Please design the rear end shield of a servomotor, 8,000 a year. Zero is the case's rear face, forward positive; angles run anticlockwise from the right, seen from the front.

- Case: 91.3 mm square, bored 82 H7, M4 threads at ±40.5 across and ±23 up.
- Ball bearing 35 x 11 mm, +8 to -3, carrying 200 N and sliding; a 1.7 mm high washer behind it pushes 60 N.
- Resolver rim: 36.83 mm diameter, -7 to -17, clamped by M3 screws at 23.5 mm radius, 90°, 210° and 330°.
- Shaft tail: ends at -30.
- Two connectors on top at -16, ±14 mm across: feet 25.7 mm square, M3 screws on a 19.8 mm square, O-rings 17 mm inside.
- Winding sockets at 29.2 mm radius, reaching -13: 7 x 12.4 mm at 285°, 7 x 9.4 mm at 140°.
- Protective earth from the power connector: a ring terminal under an M4 x 8 screw, inside at 29.5 mm radius, 0°, seated at -14.
- A 28 mm mandrel passes through at assembly.

A cover closes the rear; keep coolant out.

One piece must align the bearing and resolver and also seal two connectors. I die-cast it in A380, with one slide for the lead ways under the connectors, then turn both sides.

An 81.96 mm register centres it in the case. Its O-ring groove leaves 1.2 mm for a 1.5 mm cord. The bearing bore is 35.02 mm, so the outer ring can slide, and its floor lies at -4.7 to leave the washer 1.7 mm. The resolver seat is 36.88 mm. Between the two, a 28 mm way guides the mandrel.

A 3 mm web joins hub and wall, with windows for the two winding sockets. The outer wall runs 31 mm back from the case and covers the shaft's tail.

The connector screw holes are blind, 6.85 mm deep. Nearest the middle they leave about 0.9 mm of metal over the rear bore, so no screw opens a path for coolant. Cored corners save metal, and steps in them take the cover's screws.

CAD program (FreeCAD, mm):

```python
"""Rear shield. z = 0 is the face that lies on the case."""

import math
import FreeCAD as App
import Part
from FreeCAD import Vector

SIDE = 91.3
HALF = SIDE / 2
FLANGE_T = 10
CASE_L = 91
SHIELD_L = 31
CASE_END = -FLANGE_T - CASE_L
REAR_CORNER_D = 106
PITCH = {3: 0.5, 4: 0.7, 5: 0.8}
CLEARANCE = {3: 3.4, 4: 4.5}
CASE_SCREW = 4
PORT_Y, PORT_Z = 40.5, 23
COUNTERBORE_D, SCREW_GRIP = 7.5, 5.5
SMALL_SCREW = 3
SMALL_THREAD_L = 6.5
SMALL_BOSS_D = 7
COVER_CIRCLE = 97
COVER_THREAD_L = 5.3
COVER_BOSS_FACE = -8.5
CASE_SCREWS = [(a * PORT_Y, b * PORT_Z) for a in (1, -1) for b in (1, -1)]
STATOR_BORE = 82
ROOM_BORE = 76
REGISTER_L, REGISTER_PLAY, REGISTER_WALL = 5, 0.04, 3
GROOVE_DEPTH = 1.2
GROOVE_W = 2.1
GROOVE_FROM = 1.2
LEAD_IN, LEAD_IN_L = 0.5, 0.9
STOCK = 0.5  # on cast faces that are machined
CAST_R = 0.6  # in the castings' inside corners
BEYOND = 65  # a radius that clears the corners of every casting
REAR_OD = 35
REAR_W = 11
REAR_BEARING = -93
WAVE_H = 1.7
CORE_DEPTH = 7
POLE_PITCH, PANEL_SOCKET_R, WINDOW_PLAY = 3, 29.2, 1.4
PHASE_SOCKET, SENSOR_SOCKET = (3, 285), (2, 140)  # poles and angle
PANEL_SOCKET_T = 7
RESOLVER_OD = 36.83
RESOLVER_RIM_L = 10
RESOLVER_FRONT = -108
RESOLVER_STEP = RESOLVER_FRONT - RESOLVER_RIM_L
CLAMP_SCREW_R = 23.5
CLAMP_GAP = 0.1
SHIELD_WEB, REAR_HUB_D, REAR_HUB_END, SHAFT_WAY_D = 3, 42, 8.5, 28  # the way is bored H8, and guides the rotor's mandrel at assembly
WAVE_FLOOR = REAR_BEARING - REAR_W - WAVE_H - CASE_END
RESOLVER_FLOOR, CLAMP_FACE = RESOLVER_FRONT - CASE_END, RESOLVER_STEP - CASE_END + CLAMP_GAP
RESOLVER_SEAT_D = RESOLVER_OD + 0.05
EARTH_R = 29.5
EARTH_BOSS_D = 8
EARTH_FACE = -14
EARTH_THREAD_L = 7.5
CORNER_WALL, CORNER_FROM, PAD_WALL, PAD_WIDTH = 2.1, 3.5, 7.8, 42  # round the cored corners
PAD_CORES = [(side * x, y, d) for side in (1, -1) for x, y, d in ((17.5, 41.3, 5), (11, 42.2, 3.8))]  # from both faces, beside the connectors' threads
LEAD_WAY_D, LEAD_WAY_SHIFT, LEAD_WAY_DEPTH = 13, 0.8, 15  # under each connector, wide enough for its plugs
SOCKET_STATION, SOCKET_Y = -117, 14
BASE_W = 25.7
BASE_SCREWS = 19.8
BASE_THREAD_L = 6.1
BASE_HOLE_DEPTH = 6.85


def slope(degrees):
    return math.tan(math.radians(degrees))


def polar(radius, degrees):
    return radius * math.cos(math.radians(degrees)), radius * math.sin(math.radians(degrees))


COVER_SCREWS = [polar(COVER_CIRCLE / 2, 45 + 90 * k) for k in range(4)]
THIRDS = (90, 210, 330)
CLAMP_SCREWS = [polar(CLAMP_SCREW_R, a) for a in THIRDS]
BASE_HOLES = [(a * BASE_SCREWS / 2, b * BASE_SCREWS / 2) for a in (1, -1) for b in (1, -1)]


def outline(points):
    """A closed outline; a third number rounds that corner."""
    corners = []
    for i, (x, y, *radius) in enumerate(points):
        corner = Vector(x, y, 0)
        if radius:
            r = radius[0]
            before, after = points[i - 1], points[(i + 1) % len(points)]
            back = (Vector(before[0], before[1], 0) - corner).normalize()
            ahead = (Vector(after[0], after[1], 0) - corner).normalize()
            half = back.getAngle(ahead) / 2
            reach = r / math.tan(half)
            middle = corner + (back + ahead).normalize() * (r / math.sin(half) - r)
            corners.append((corner + back * reach, middle, corner + ahead * reach))
        else:
            corners.append((corner, None, corner))
    edges = []
    for (start, middle, end), following in zip(corners, corners[1:] + corners[:1]):
        if middle is not None:
            edges.append(Part.Arc(start, middle, end).toShape())
        edges.append(Part.LineSegment(end, following[0]).toShape())
    return Part.Wire(edges)


def turned(points):
    """Radius and height, revolved about z."""
    section = Part.Face(outline(points)).rotated(Vector(0, 0, 0), Vector(1, 0, 0), 90)
    return section.revolve(Vector(0, 0, 0), Vector(0, 0, 1), 360)


def band(inner, outer, z0, z1):
    return turned([(inner, z0), (outer, z0), (outer, z1), (inner, z1)])


def outside_of(contour, z):
    """What a lathe takes off outside a contour, up to the free end at z."""
    return turned([*contour, (contour[-1][0], z), (contour[0][0], z)])


def inside_of(contour):
    """What a boring bar takes out inside a contour."""
    return turned([*contour, (0, contour[-1][1]), (0, contour[0][1])])


def cone(d, base, axis, draft):
    """A boss or core pin, d across at its base, that narrows by its draft along the axis."""
    return Part.makeCone(d / 2, d / 2 - axis.Length * slope(draft), axis.Length, base, axis)


def drafted_block(length, width, height, draft, radius=0):
    """A block on z = 0 that narrows by its draft toward z = height."""
    sections = []
    for z, inset in ((0, 0), (height, abs(height) * slope(draft))):
        x, y = length / 2 - inset, width / 2 - inset
        corner = [radius - inset] if radius else []
        section = outline([(x, y, *corner), (-x, y, *corner), (-x, -y, *corner), (x, -y, *corner)])
        sections.append(section.translated(Vector(0, 0, z)))
    return Part.makeLoft(sections, True, True)


def drill_depth(thread, length):
    return length + 3 * PITCH[thread]


def tapped_hole(thread, length, x, y, z):
    """A blind thread that runs up from that point, with the tap drill's point over it."""
    core, depth = (thread - PITCH[thread]) / 2, drill_depth(thread, length)
    hole = turned([(0, 0), (thread / 2, 0), (thread / 2, length), (core, length), (core, depth), (0, depth + core / slope(59))])
    return hole.translated(Vector(x, y, z))


def register(bore, face, way):
    """The turned contour of a register that stands on the face at that height, and of the face."""
    r, end = (bore - REGISTER_PLAY) / 2, face + way * REGISTER_L
    return [(r - LEAD_IN, end), (r, end - way * LEAD_IN_L), (r, face), (BEYOND, face)]


def ring_groove(bore, face, way):
    """Floor radius and both flanks of a register's O-ring groove."""
    return bore / 2 - GROOVE_DEPTH, face + way * GROOVE_FROM, face + way * (GROOVE_FROM + GROOVE_W)


def mouth(bore, z, way):
    """The lead-in of a bore that opens toward way at height z."""
    return [(bore / 2 + LEAD_IN, z), (bore / 2, z - way * LEAD_IN_L)]


def plug_width(poles):
    return poles * POLE_PITCH + 0.8


def socket_width(poles):
    return plug_width(poles) + 2.6


def rear_outline(grown, z, height):
    side = SIDE + 2 * grown
    square = Part.makeBox(side, side, height, Vector(-side / 2, -side / 2, z))
    return square.common(Part.makeCylinder(REAR_CORNER_D / 2 + grown, height, Vector(0, 0, z)))


SHIELD_REGISTER = register(STATOR_BORE, 0, 1)
SHIELD_GROOVE = ring_groove(STATOR_BORE, 0, 1)
SHIELD_BEARING_BORE = [*mouth(REAR_OD + 0.02, REAR_HUB_END, 1), (REAR_OD / 2 + 0.01, WAVE_FLOOR), (SHAFT_WAY_D / 2, WAVE_FLOOR), (SHAFT_WAY_D / 2, RESOLVER_FLOOR - 1)]
SHIELD_REAR_BORE = [(BEYOND, -SHIELD_L), *mouth(ROOM_BORE, -SHIELD_L, -1), (ROOM_BORE / 2, REGISTER_L + 1 - SHIELD_L), (ROOM_BORE / 2 - 1.5, REGISTER_L + 2.5 - SHIELD_L)]
SHIELD_RESOLVER_BORE = [(CLAMP_SCREW_R + SMALL_BOSS_D / 2 + 1, CLAMP_FACE), *mouth(RESOLVER_SEAT_D, CLAMP_FACE, -1), (RESOLVER_SEAT_D / 2, RESOLVER_FLOOR), (SHAFT_WAY_D / 2 - 1, RESOLVER_FLOOR)]
SOCKET_PADS = [Vector(x, HALF, SOCKET_STATION - CASE_END) for x in (SOCKET_Y, -SOCKET_Y)]
LEAD_WAYS = [pad + Vector(-side * LEAD_WAY_SHIFT, 0, 0) for pad, side in zip(SOCKET_PADS, (1, -1))]


def lead_way_core(way, proud):
    """The slide's pin that forms the way for the leads, standing that far proud of the pad."""
    return cone(LEAD_WAY_D + 2 * proud * slope(3), way + Vector(0, proud, 0), Vector(0, -LEAD_WAY_DEPTH - proud, 0), 3)


def corner_pockets(z):
    """The four cored corners of the shield at that height: outside the cover's seal, and clear of the connector pads."""
    lean = (z + SHIELD_L + STOCK) * slope(1.9)
    strip, pad, wall = CORNER_FROM + lean, PAD_WIDTH / 2 + lean, SOCKET_Y + BASE_W / 2 + lean
    pockets = rear_outline(-CORNER_WALL - lean, z, 1)
    for tool in (
        Part.makeCylinder(ROOM_BORE / 2 + CORNER_WALL + lean, 1, Vector(0, 0, z)),
        Part.makeBox(2 * strip, SIDE, 1, Vector(-strip, -HALF, z)),
        Part.makeBox(SIDE, 2 * strip, 1, Vector(-HALF, -strip, z)),
        Part.makeBox(2 * pad, HALF, 1, Vector(-pad, 0, z)),
        Part.makeBox(2 * wall, PAD_WALL + lean, 1, Vector(-wall, HALF - PAD_WALL - lean, z)),
    ):
        pockets = pockets.cut(tool)
    sections = []
    for pocket in sorted(pockets.Solids, key=lambda s: (s.CenterOfMass.x > 0, s.CenterOfMass.y > 0)):
        upright = [e for e in pocket.Edges if e.BoundBox.ZLength > 0.5]
        rounded = pocket.makeFillet(1.6 - lean, upright)
        sections.append(min(rounded.Faces, key=lambda f: f.CenterOfMass.z).OuterWire)
    return sections


def shield_casting():
    """What both halves form, parted at the front face; the ejector half has the outside and the resolver's room."""
    web, end, boss = STOCK - SHIELD_WEB, -SHIELD_L - STOCK, CLAMP_FACE - STOCK
    rim, rim_in, room, hub = STATOR_BORE / 2, STATOR_BORE / 2 - REGISTER_WALL, ROOM_BORE / 2, REAR_HUB_D / 2
    seat, nest, way = REAR_OD / 2, RESOLVER_SEAT_D / 2, SHAFT_WAY_D / 2
    casting = rear_outline(0, end, STOCK - end)
    casting = casting.cut(Part.makeCylinder(room + 0.4, 4 * SHIELD_L, Vector(0, 0, -2 * SHIELD_L)))
    casting = casting.fuse(turned([
        (seat - 0.25, REAR_HUB_END), (hub, REAR_HUB_END), (hub + 0.5, STOCK, 1.2), (rim_in - 0.1, STOCK, 0.8), (rim_in + 0.3, REGISTER_L),
        (rim + 0.3, REGISTER_L), (rim + 0.55, STOCK, 0.6), (rim + 1.3, STOCK), (rim + 1.3, end), (room - 0.25, end), (room - 0.85, web, 1.5),
        (hub + 0.9, web, 1), (hub + 0.2, boss), (nest - 0.25, boss), (nest - 0.8, RESOLVER_FLOOR - 0.4, 0.8), (way - STOCK, RESOLVER_FLOOR - 0.4),
        (way - 0.25, WAVE_FLOOR + 0.4), (seat - 0.9, WAVE_FLOOR + 0.4, 0.8),
    ]))
    for x, y in CLAMP_SCREWS:
        casting = casting.fuse(cone(SMALL_BOSS_D + 1.3, Vector(x, y, web), Vector(0, 0, boss - web), 2.5))
    casting = casting.fuse(cone(EARTH_BOSS_D + 1.2, Vector(EARTH_R, 0, web), Vector(0, 0, EARTH_FACE - web), 3))
    casting = casting.removeSplitter()

    # windows for the stator's two sockets
    for poles, angle in (PHASE_SOCKET, SENSOR_SOCKET):
        window = drafted_block(PANEL_SOCKET_T + 2 * WINDOW_PLAY + 0.6, socket_width(poles) + 2 * WINDOW_PLAY + 0.6, SHIELD_WEB, 5.7, 2)
        window = window.translated(Vector(PANEL_SOCKET_R + 0.3, 0, web))
        casting = casting.cut(window.rotated(Vector(0, 0, 0), Vector(0, 0, 1), angle))
    for x, y, d in PAD_CORES:
        casting = casting.cut(cone(d, Vector(x, y, STOCK), Vector(0, 0, -CORE_DEPTH), 3.6))
        casting = casting.cut(cone(d, Vector(x, y - 0.8, end), Vector(0, 0, CORE_DEPTH), 3.6))

    # steps across the corners take the cover's screws
    step = drafted_block(12, 7, COVER_BOSS_FACE + SCREW_GRIP, 6).translated(Vector(COVER_CIRCLE / 2 - 2.5, 0, -SCREW_GRIP))
    steps = Part.makeCompound([step.rotated(Vector(0, 0, 0), Vector(0, 0, 1), 45 + 90 * k) for k in range(4)])
    floor = -SCREW_GRIP - STOCK
    for sections in zip(corner_pockets(end), corner_pockets(floor)):
        pocket = Part.makeLoft(list(sections), True, True).cut(steps)
        pocket = pocket.makeFillet(CAST_R, [e for e in pocket.Edges if abs(e.CenterOfMass.z - floor) < 0.01])
        casting = casting.cut(pocket)
    return casting


shield = shield_casting()
shield = shield.cut(outside_of(SHIELD_REGISTER, REAR_HUB_END))
shield = shield.cut(band(BEYOND, *SHIELD_GROOVE))
shield = shield.cut(inside_of(SHIELD_BEARING_BORE))
for contour in (SHIELD_REAR_BORE, SHIELD_RESOLVER_BORE):
    shield = shield.cut(inside_of([(contour[0][0], contour[0][1] - 1), *contour]))
for x, y in CASE_SCREWS:
    shield = shield.cut(Part.makeCylinder(COUNTERBORE_D / 2, SHIELD_L - SCREW_GRIP, Vector(x, y, -SHIELD_L)))
    shield = shield.cut(Part.makeCylinder(CLEARANCE[CASE_SCREW] / 2, SHIELD_L + 1, Vector(x, y, -SHIELD_L)))
for x, y in COVER_SCREWS:
    shield = shield.cut(tapped_hole(SMALL_SCREW, COVER_THREAD_L, x, y, COVER_BOSS_FACE))
for x, y in CLAMP_SCREWS:
    shield = shield.cut(tapped_hole(SMALL_SCREW, SMALL_THREAD_L, x, y, CLAMP_FACE))
shield = shield.cut(tapped_hole(CASE_SCREW, EARTH_THREAD_L, EARTH_R, 0, EARTH_FACE))
for way in LEAD_WAYS:
    shield = shield.cut(lead_way_core(way, 1))
for pad in SOCKET_PADS:
    for x, z in BASE_HOLES:
        mark = pad + Vector(x, 0, z)
        shield = shield.cut(Part.makeCylinder(SMALL_SCREW / 2, BASE_THREAD_L, mark, Vector(0, -1, 0)))
        shield = shield.cut(Part.makeCylinder((SMALL_SCREW - PITCH[SMALL_SCREW]) / 2, BASE_HOLE_DEPTH, mark, Vector(0, -1, 0)))

result = shield.removeSplitter()
Part.show(result)
```
